Close the underside of a box girder where it steps up to its end joint. Measure from mid-span. The girder's nearly level bottom flange, 300 wide and 10 thick, ends at 7,000 mm. The end joint's plate starts at 7,302 mm, and its lower edge lies 153 mm higher than the flange's upper face. Between them run two upright webs, each 6 mm thick and 270 mm apart over their outer faces, already cut to that slope. Your part carries the flange's pull on to the joint, about 25 kN at full load. It works indoors in scale dust. The crane's travel rack passes below it, from 7,169 to 7,229 mm; the heads of the rack's screws start at 7,197 mm and reach 21 mm higher than the flange's upper face. We need 48 a year.

The slope is √(302² + 153²) = 338.5 mm long. I make the plate 338 mm, so it drops in without trimming and the welds fill the ends. Over the first edge of the rack's screw heads its underside lies 197 x 153 / 302 - 11 = 89 mm above the flange's upper face, and so clears them by 68 mm.

It is 300 mm wide. That leaves 15 mm outside each web for a fillet weld, and its edges run on from the flange's. At 10 mm thick the section also continues, so the pull meets no step. Along the slope it grows to 25,000 N x 338.5 / 302 = 28,000 N, and 28,000 N / (300 x 10) = 9.3 N/mm². A thinner plate would carry this, but would leave a notch at the butt with the flange.

S355 weldable plate suits a welded girder. The piece is a plain rectangle, laser-cut, with no holes and no bend. It has no left or right hand, so one drawing serves every place. It is painted with the girder.

CAD program (CadQuery, mm):

```python
"""Haunch plate."""

import math
import cadquery as cq

# plates are length, width, thickness
SKIM = 2
SPAN = 15000
GIRDER_Z = 4360
BOTTOM_FLANGE_L, BOTTOM_FLANGE_W, BOTTOM_FLANGE_T = 14000, 300, 10
WEB_Z = GIRDER_Z + BOTTOM_FLANGE_T
GIRDER_END = 7600
CAMBER = SPAN / 1000
KNUCKLE_X = 2450
FALL = CAMBER / (GIRDER_END - KNUCKLE_X)
END_BOTTOM_L = BOTTOM_FLANGE_L / 2 - KNUCKLE_X
CARRIAGE_W = 300
CARRIAGE_Z = 4510
JOINT_PAD_T = 30
JOINT_PLATE_T = 20
JOINT_X = SPAN / 2 - CARRIAGE_W / 2 - JOINT_PAD_T + SKIM - JOINT_PLATE_T
HAUNCH = cq.Vector(JOINT_X - BOTTOM_FLANGE_L / 2, 0, CARRIAGE_Z - WEB_Z + FALL * END_BOTTOM_L)
HAUNCH_PLATE = (math.floor(HAUNCH.Length), BOTTOM_FLANGE_W, BOTTOM_FLANGE_T)

result = cq.Workplane("XY").box(*HAUNCH_PLATE)
```
